The hood of a benchtop shaker turns on one pivot at each side and stops at 75°. The housing wall there is only 2 mm sheet, so each side needs a firm seat for the pivot pin and the stop pin. Datum: pivot axis at the wall's outer face.

- Wall holes for M5 screws: 6 mm ahead and 24 below; 38 behind and 14 below; 38 behind and 44 below. The screws reach 10 mm beyond the wall.
- Hood lug: inner face 12.5 mm from the wall, with a bush flange 1 mm proud of it.
- Pivot pin: 6 x 18 mm, fitted after the hood is in place and removable.
- Stop pin: 6 x 16 mm, permanent, 0.2 mm behind and 43.4 below.
- Cover above: 8.6 mm over the axis at 22 mm behind, 7.7 at 46 behind.
- Stop load: hot springs and a 25 N pull make about 50 N at the handle, 555 mm from the pivot, shared by two sides.
- 3,000 a year.

Two pins in 2 mm sheet would tilt, so a solid block gives them length to sit in. It is a 60 x 60 mm piece sawn from aluminium flat bar, then milled to thickness, drilled, reamed and tapped.

At 10.5 mm thick it leaves 1 mm to the flange of the hood's bush, and the M5 screws end 0.5 mm below its outer face. Its top is 7 mm above the pivot, which just passes under the sloping cover.

The stop pin takes 50 x 555 / 42 = 660 N on two sides, or about 330 N each, at 42 mm from the pivot. It is pressed into a 5.97 mm bore. The pivot pin has to go in after the hood, so its bore is 6.02 mm and it slides. An M4 set screw from the top edge locks it, with about 4 mm of thread above the bore.

The bores go right through and the set screw is at mid-thickness, so one block fits both sides.

CAD program (build123d, mm):

```python
"""Hinge block."""

from build123d import *

CUT = Mode.SUBTRACT
LUG_R = 8
LUG_HEEL = 46
HOOD_OPEN = 75
BLOCK_T, BLOCK_TOP, BLOCK_SCREWS, PIVOT_BORE, STOP_BORE = 10.5, 7, [(-6, -24), (38, -14), (38, -44)], 6.02, 5.97
STOP_PIN = Vector(LUG_HEEL - 4, -LUG_R - 3).rotate(Axis.Z, -HOOD_OPEN)  # from the pivot; the lug's heel meets it


def rod(d, z0, z1, mode=Mode.ADD):
    with Locations((0, 0, (z0 + z1) / 2)):
        Cylinder(d / 2, abs(z1 - z0), mode=mode)


def block(x, y, z0, z1, mode=Mode.ADD):
    with Locations((0, 0, (z0 + z1) / 2)):
        Box(x, y, abs(z1 - z0), mode=mode)


def holes(places, d, depth=4):
    with Locations(*places):
        rod(d, -depth, depth, CUT)


with BuildPart() as hinge:
    with Locations((16, BLOCK_TOP - 30)):
        block(60, 60, 0, BLOCK_T)
    holes([(0, 0)], PIVOT_BORE, BLOCK_T)
    holes([STOP_PIN], STOP_BORE, BLOCK_T)
    holes(BLOCK_SCREWS, 5, BLOCK_T)
    holes([Pos(0, BLOCK_TOP, BLOCK_T / 2) * Rot(90, 0, 0)], 4, BLOCK_TOP)

result = hinge.part
```
